It carries a robot's forearm and lets cables through its middle. Levels in mm along the axis, from the elbow's centre; 400 a year.

- Clear way of 50; at the rear end, a grommet 52 × 10.
- Rear seal, 75 bore, at 64 to 72.
- Nut M78 × 1, 8 wide, ending at 81.
- Two angular contact bearings, 80 bore, at 81 to 91 and 131 to 141, with a spacer between; rings tight.
- Gear wheel, 80 bore, at 151 to 165, put on from the front; six M5 on a 96 circle from 0°.
- Behind it, a loose gear 6 wide, 109 bore, which must turn freely.
- Front seal for an 80 h11 shaft, at 182 to 192.
- Forearm: bore 79 from 200 to 245; eight M8 on a 65 circle from 22.5°; 6 mm dowel at radius 33, 180°.
- Bending up to 610 N m, torque 95 N m.

Everything is round about one axis, so the shaft is turned, and its seats and seal tracks are ground in one holding to run true together. At the 80 mm journal with its 50 mm bore, 610 N m makes only 610,000 / 42,600 ≈ 14 MPa. Fits and threads decide the rest. 42CrMo4 gives firm threads where walls are thin: beside the M8 holes only 3 mm remains outside and 3.5 inside. Bending pulls the most loaded screw with 4 × 610 / (8 × 0.065) ≈ 4.7 kN.

Diameters step so that wheel, seals and nut pass freely to their places; only the front bearing is pressed over the rear one's seat. Bearing and wheel seats are 80.02 mm, a light press. The front seal's track is 79.85, still within h11, so the wheel slides over it without scratching it.

A flange, 9 mm thick, takes the wheel's screws. Its rim is 108.97 mm and carries the loose gear with 0.03 of play; a 113 mm lip keeps that gear from moving back. The shoulder at 141 stops the front bearing, and the nut clamps both from behind.

CAD program (build123d, mm):

```python
"""Hollow shaft."""

import math
from collections import namedtuple
from build123d import *

CENTRE = (0, 0)
LEAD = 0.5
PITCH = {3: 0.5, 4: 0.7, 5: 0.8, 6: 1, 8: 1.25, 10: 1.5, 12: 1.75, 16: 2}
PRESS = 0.02
DRILL_POINT = 140


def polar(radius, angle, about=CENTRE):
    return about[0] + radius * math.cos(math.radians(angle)), about[1] + radius * math.sin(math.radians(angle))


def ring(radius, count, start=0, about=CENTRE):
    return [polar(radius, start + 360 * k / count, about) for k in range(count)]


MODULE = 1.5
WHEEL_TEETH = 108
WHEEL_WIDTH = 14
WHEEL_BORE = 80
WHEEL_BOLTS = ring(48, 6)
LARGE_BEARING = (80, 100, 10, 33)
LARGE_JOURNAL = LARGE_BEARING[0] + PRESS
Scissor = namedtuple("Scissor", "module teeth width bore end_float pin radius pocket cutter wire coil free fitted turns")  # radius: of springs and pin; pocket: its width
ROLL_SCISSOR = Scissor(MODULE, WHEEL_TEETH, 6, 109, 0.2, 4, 67, 8.6, 3, 1.4, 8, 26, 18, 10.5)
SCISSOR_PLAY = 0.03
TUBE_END = 60
WHEEL_4 = 151
ROLL_BEARINGS = (81, 131)
SHAFT_THREAD = 78
SHAFT_NUT_T = 8
REAR_TRACK = 75
ROOT_BACK = 200
SHAFT_END = 245
ARM_BORE = 50
ROOT_BOLTS = ring(32.5, 8, 22.5)
ROOT_DOWEL = (-33, 0)
GROMMET_SEAT = 52
GROMMET_LENGTH = 10
WAY = {"+X": (1, 0, 0), "-X": (-1, 0, 0), "+Y": (0, 1, 0), "-Y": (0, -1, 0), "+Z": (0, 0, 1), "-Z": (0, 0, -1)}
Mill = namedtuple("Mill", "name side top floor us vs cutter")  # a face or pocket, its corners left by the cutter
Bore = namedtuple("Bore", "name side top floor d at cored fit", defaults=([CENTRE], 0, False))  # fit: H7, with a lead-in
Drill = namedtuple("Drill", "name side top floor d at reamed", defaults=(False,))
Tap = namedtuple("Tap", "name side top floor d at pitch", defaults=(None,))


def plane(axis, level):
    return {"X": Plane.YZ.offset(level), "Y": Plane.XZ.offset(-level), "Z": Plane.XY.offset(level)}[axis]


def spot(axis, level, at=CENTRE):
    return {"X": (level, *at), "Y": (at[0], level, at[1]), "Z": (*at, level)}[axis]


def facing(side, level, at=CENTRE, turn=0):
    """Puts a piece's origin on that spot, its z toward the side, its x at the angle turn from u."""
    return Plane(spot(side[1], level, at), spot(side[1], 0, polar(1, turn)), WAY[side]).location


def corners(*points):
    """The outline of a polygon whose corners (u, v, radius) are rounded."""
    if sum(a[0] * b[1] - a[1] * b[0] for a, b in zip(points, points[1:] + points[:1])) < 0:
        points = points[::-1]
    arcs = []
    for before, (u, v, r), after in zip(points[-1:] + points[:-1], points, points[1:] + points[:1]):
        come, go = math.atan2(v - before[1], u - before[0]), math.atan2(after[1] - v, after[0] - u)
        turn = (go - come + math.pi) % math.tau - math.pi
        r = math.copysign(r, turn)
        arcs.append((*polar(r / math.cos(turn / 2), math.degrees(come + turn / 2) + 90, (u, v)), r))
    return [arc for arc, following in zip(arcs, arcs[1:] + arcs[:1]) if math.dist(arc, following) > 0.001]


def oblong(us, vs, r=0):
    return corners((us[0], vs[0], r), (us[1], vs[0], r), (us[1], vs[1], r), (us[0], vs[1], r))


def sketch(outline):
    with BuildSketch() as drawn:
        if len(outline) == 1:
            with Locations(outline[0][:2]):
                Circle(outline[0][2])
        else:
            pairs = list(zip(outline, outline[1:] + outline[:1]))
            out = [math.degrees(math.atan2(b[1] - a[1], b[0] - a[0]) - math.acos((a[2] - b[2]) / math.dist(a[:2], b[:2]))) for a, b in pairs]
            with BuildLine():
                for k, (a, b) in enumerate(pairs):
                    if a[2]:
                        sweep = (out[k] - out[k - 1]) % 360 - 360 * (a[2] < 0)
                        ThreePointArc(*(polar(a[2], out[k - 1] + sweep * f, a) for f in (0, 0.5, 1)))
                    Line(polar(a[2], out[k], a), polar(b[2], out[k], b))
            make_face()
    face = drawn.face()
    return face if face.normal_at().Z > 0 else -face


def prism(axis, outline, start, end):
    with BuildPart() as part:
        extrude(plane(axis, start) * sketch(outline), end - start, dir=WAY["+" + axis])
    return part.part


def turned(*profile):
    """A solid about z from its half section (diameter, z)."""
    with BuildPart() as part:
        with BuildSketch(Plane.XZ):
            with BuildLine():
                Polyline(*[(d / 2, z) for d, z in profile], close=True)
            make_face()
        revolve(axis=Axis.Z)
    return part.part


def tap_drill(cut):
    """Pitch, core diameter and drilled depth of a tapped hole."""
    pitch = cut.pitch or PITCH[cut.d]
    return pitch, round(cut.d - pitch + 0.001, 1), abs(cut.top - cut.floor) + 2 * pitch


def drill_tip(d):
    return d / 2 / math.tan(math.radians(DRILL_POINT / 2))


def removed(cut):
    """The metal that one machined feature takes away."""
    depth = abs(cut.top - cut.floor)
    if isinstance(cut, Mill):
        return [prism(cut.side[1], oblong(cut.us, cut.vs, cut.cutter / 2), cut.top, cut.floor)]
    mouth, bottom = [(cut.d, 0)], [(0, -depth)]
    if isinstance(cut, Bore) and cut.fit:
        mouth = [(cut.d + 2 * LEAD, 0), (cut.d, -LEAD)]
    if isinstance(cut, Drill):
        bottom = [(cut.d - 0.2, -depth), (cut.d - 0.2, -depth - 1), (0, -depth - 1 - drill_tip(cut.d - 0.2))] if cut.reamed else [(0, -depth - drill_tip(cut.d))]
    if isinstance(cut, Tap):
        _, core, drilled = tap_drill(cut)
        bottom = [(core, -depth), (core, -drilled), (0, -drilled - drill_tip(core))]
    tool = turned((0, 0), *mouth, (cut.d, -depth), *bottom)
    return [facing(cut.side, cut.top, at) * tool for at in cut.at]


def lathed(outside, inside):
    return turned(*outside, *inside[::-1])


SHAFT_START, SHAFT_SHOULDER, SHAFT_NUT_START = TUBE_END + 1, ROLL_BEARINGS[1] + LARGE_BEARING[2], ROLL_BEARINGS[0] - SHAFT_NUT_T
SHAFT_RELIEF = (SHAFT_THREAD - 1.6, ROLL_BEARINGS[0] - 1.5, ROLL_BEARINGS[0] + LEAD)  # diameter, from, to
SCISSOR_JOURNAL, SCISSOR_LIP_D, SCISSOR_LIP = ROLL_SCISSOR.bore - SCISSOR_PLAY, ROLL_SCISSOR.bore + 4, WHEEL_4 - ROLL_SCISSOR.width - ROLL_SCISSOR.end_float
GROMMET_FLOOR = SHAFT_START + 2 + GROMMET_LENGTH
FRONT_TRACK, WHEEL_SEAT_END = WHEEL_BORE - 0.15, WHEEL_4 + WHEEL_WIDTH  # the front seal's track lies low in 80 h11, and the wheel passes clear over it
HOLLOW_SHAFT = ([(REAR_TRACK - 2, SHAFT_START), (REAR_TRACK, SHAFT_START + 3), (REAR_TRACK, SHAFT_NUT_START), (SHAFT_THREAD - 1, SHAFT_NUT_START), (SHAFT_THREAD, SHAFT_NUT_START + LEAD),
                 (SHAFT_THREAD, SHAFT_RELIEF[1]), SHAFT_RELIEF[:2], SHAFT_RELIEF[::2], (79, SHAFT_RELIEF[2]), (LARGE_JOURNAL, SHAFT_RELIEF[2] + 1), (LARGE_JOURNAL, SHAFT_SHOULDER),
                 (86, SHAFT_SHOULDER), (86, SHAFT_SHOULDER + 1), (SCISSOR_LIP_D, SHAFT_SHOULDER + 1), (SCISSOR_LIP_D, SCISSOR_LIP), (SCISSOR_JOURNAL, SCISSOR_LIP),
                 (SCISSOR_JOURNAL, WHEEL_4 - LEAD), (ROLL_SCISSOR.bore - 1, WHEEL_4),
                 (LARGE_JOURNAL, WHEEL_4), (LARGE_JOURNAL, WHEEL_SEAT_END), (FRONT_TRACK, WHEEL_SEAT_END + 1), (FRONT_TRACK, ROOT_BACK - 3),
                 (78.97, ROOT_BACK - 1), (78.97, SHAFT_END - 1), (77, SHAFT_END)],
                [(GROMMET_SEAT + 4, SHAFT_START), (GROMMET_SEAT, SHAFT_START + 2), (GROMMET_SEAT, GROMMET_FLOOR), (ARM_BORE, GROMMET_FLOOR), (ARM_BORE, SHAFT_END - 1),
                 (ARM_BORE + 2, SHAFT_END)])
HOLLOW_SHAFT_CUTS = [Tap("arm threads", "+Z", SHAFT_END, SHAFT_END - 20, 8, ROOT_BOLTS), Tap("wheel threads", "+Z", WHEEL_4, WHEEL_4 - 12, 5, WHEEL_BOLTS),
                     Drill("dowel hole", "+Z", SHAFT_END, SHAFT_END - 8, 6, [ROOT_DOWEL], True)]
blank = lathed(*HOLLOW_SHAFT)
cuts = HOLLOW_SHAFT_CUTS

with BuildPart() as part:
    add(blank)
    for kinds in (Mill, Bore, (Drill, Tap)):
        if metal := [solid for cut in cuts if isinstance(cut, kinds) for solid in removed(cut)]:
            add(metal, mode=Mode.SUBTRACT)

result = part.part
```
